Root of a toy's wagging tail: it turns in the body's floor, takes the drive from above and carries the tail's wire below. 50,000 a year.

Datum: pivot axis, z = 0 on the floor's seat, z up.
- Bearing: 10.25 mm bore, z = -2.5 to 0. Above it is a pocket 19 mm across and 1.7 mm deep. A gap in its wall, toward +y and out to 11.5 mm radius, stops a 5 mm wide lug at ±32°.
- Clutch ring on z = 1.9: bore 5.65 mm, three V teeth 0.8 mm deep with 30° flanks, from 3.2 to 4.6 mm radius. It must stay centred.
- Pivot pin, 2.5 mm, knurled, pressed in from above down to z = 1.5. A lever turns above z = 7.3, but for two dogs that reach down to z = 2.2 beyond 6.8 mm radius. Between lever and ring a spring, 6.2 mm inside, stands round the pin and pulls it upward with 11.4 N.
- Wire, 1.6 mm, its eye 5.2 mm across the centre line, at z = -4.9; it leaves toward -y. A cap clamps it with a 2 x 6 mm screw whose head bears at z = -6.7.
- Fitted from above. 90 N pull downward; 150 mN m against the stops.

The pull must end in the floor, so the part has a 15 mm flange over the seat, with a nominal 0.1 mm of play between them. Its net bearing area is 84 mm²: 90 / 84 = 1.1 MPa. Under the clutch notches the flange is still 1 mm thick, and shear is 90 / (π x 10 x 1) = 2.9 MPa.

A lug on the flange swings in the wall's gap. At about 10 mm radius the stop takes 150 / 10 = 15 N.

Below the flange a 10 mm journal runs in the bearing. Its end has a groove for the wire's eye, 1.5 mm deep, so the wire stands 0.1 mm proud and the cap really clamps it. The screw has about 3 mm of full thread: 90 / (π x 2 x 3) = 4.8 MPa.

Above, a 5.3 mm spigot centres the ring and gives the pin 5 mm of grip between the chamfers. Against the spring that is 11.4 / (π x 2.5 x 5) = 0.3 MPa.

Glass-filled nylon holds thread and press fit better than plain nylon. It is injection moulded with a straight pull: notches and pin bore open upward, groove and pilot downward.

The model, in build123d:

```python
"""Tail socket. The pivot is the z axis; the floor's seat, z = 0 in the brief, is at z = 14.5 here."""

import math
from build123d import *

DRAFT, RIB_DRAFT = 1, 0.6
PILOT_D = 1.6
ROCKER_PIN_D = 2.5
LEAD_IN = 0.3
PRESS, KNURL_BORE = 0.05, 0.99  # how much wider the groove is than the wire; a bore for a knurl, as a share of its shaft
ROCKER_HUB = 5.4
JOURNAL_D, SEAT_Z, FLANGE_D, CLUTCH_Z, SPIGOT_TOP = 10, 14.5, 15, 16.4, 21.6  # the socket's flange lies over the shell's seat and takes a pull on the tail
FLANGE_Z, STOP_LUG = SEAT_Z + 0.1, 5
DETENT = 0.8
DETENTS = 3
DETENT_RAMP = 30
PIN_SEAT_Z = 16
GUARD_D = 22
CAP_Z = 6.3
CAP_T = 2.5
SPINE_D = 1.6
SPINE_EYE = 2.6
SPINE_Z = CAP_Z + CAP_T + SPINE_D / 2
EYE_NECK = 2 * SPINE_EYE * math.sin(math.radians(60))  # from the eye's centre to the straight


def polar(radius, angle):
    return Vector(radius * math.cos(math.radians(angle)), radius * math.sin(math.radians(angle)))


def post(at, d, tip, root, draft=DRAFT):
    """A round boss or core pin along z, d across at its tip and drafted toward its root."""
    x, y = tuple(at)[:2]
    plane, height = Plane((x, y, tip), z_dir=(0, 0, root - tip)), abs(root - tip)
    if not draft:
        return Solid.make_cylinder(d / 2, height, plane)
    return Solid.make_cone(d / 2, d / 2 + height * math.tan(math.radians(draft)), height, plane)


def lead_in(at, d, mouth, way):
    """The chamfer at the mouth of a hole that runs up (1) or down (-1) from there."""
    return post(at, d, mouth + way * LEAD_IN, mouth, 45)


def detents(start, reach):
    """Radial V teeth that point down from z = 0."""
    foot = 0.3 + DETENT / math.tan(math.radians(DETENT_RAMP))
    with BuildPart() as tooth:
        with BuildSketch(Plane.YZ.offset(start)):
            Polygon((-foot, 0), (-0.3, -DETENT), (0.3, -DETENT), (foot, 0), align=None)
        extrude(amount=reach - start)
    return [Rot(0, 0, 90 + 360 * k / DETENTS) * tooth.part for k in range(DETENTS)]


end, groove = CAP_Z + CAP_T + 0.1, SPINE_D + PRESS  # the spine stands proud of its groove, so that the cap clamps it
with BuildPart() as socket:
    with BuildSketch(Plane.XY.offset(FLANGE_Z)):
        Circle(FLANGE_D / 2)
        Rectangle(STOP_LUG, GUARD_D / 2 - 0.2, align=(Align.CENTER, Align.MIN))
    extrude(amount=CLUTCH_Z - FLANGE_Z)
    add([post((0, 0), JOURNAL_D, end, FLANGE_Z, 0), post((0, 0), ROCKER_HUB - 0.1, SPIGOT_TOP, CLUTCH_Z, RIB_DRAFT)])
    chamfer(socket.edges().group_by(Axis.Z)[0] + socket.edges().group_by(Axis.Z)[-1], LEAD_IN)
    with BuildSketch(Plane.XY.offset(end)):
        with Locations((SPINE_EYE, -EYE_NECK)):
            Circle(SPINE_EYE + groove / 2)
            Circle(SPINE_EYE - groove / 2, mode=Mode.SUBTRACT)
            Polygon((0, 0), polar(2 * EYE_NECK, 120), (-2 * EYE_NECK, 0), align=None, mode=Mode.INTERSECT)
        with Locations((0, -EYE_NECK)):
            Rectangle(groove, SPINE_EYE, align=(Align.CENTER, Align.MAX))
        Circle(SPINE_EYE + groove / 2)
        Circle(SPINE_EYE - groove / 2, mode=Mode.SUBTRACT)
    extrude(amount=SPINE_Z + SPINE_D / 2 - end, mode=Mode.SUBTRACT)
    add([Pos(0, 0, CLUTCH_Z) * notch for notch in detents(ROCKER_HUB / 2 + 0.2, JOURNAL_D / 2 + 0.4)], mode=Mode.SUBTRACT)
    Hole(PILOT_D / 2)
    add(post((0, 0), KNURL_BORE * ROCKER_PIN_D, PIN_SEAT_Z, SPIGOT_TOP, 0), mode=Mode.SUBTRACT)  # the pin is pressed home to this step
    add([lead_in((0, 0), KNURL_BORE * ROCKER_PIN_D, SPIGOT_TOP, -1), lead_in((0, 0), PILOT_D, end, 1)], mode=Mode.SUBTRACT)

result = socket.part
```
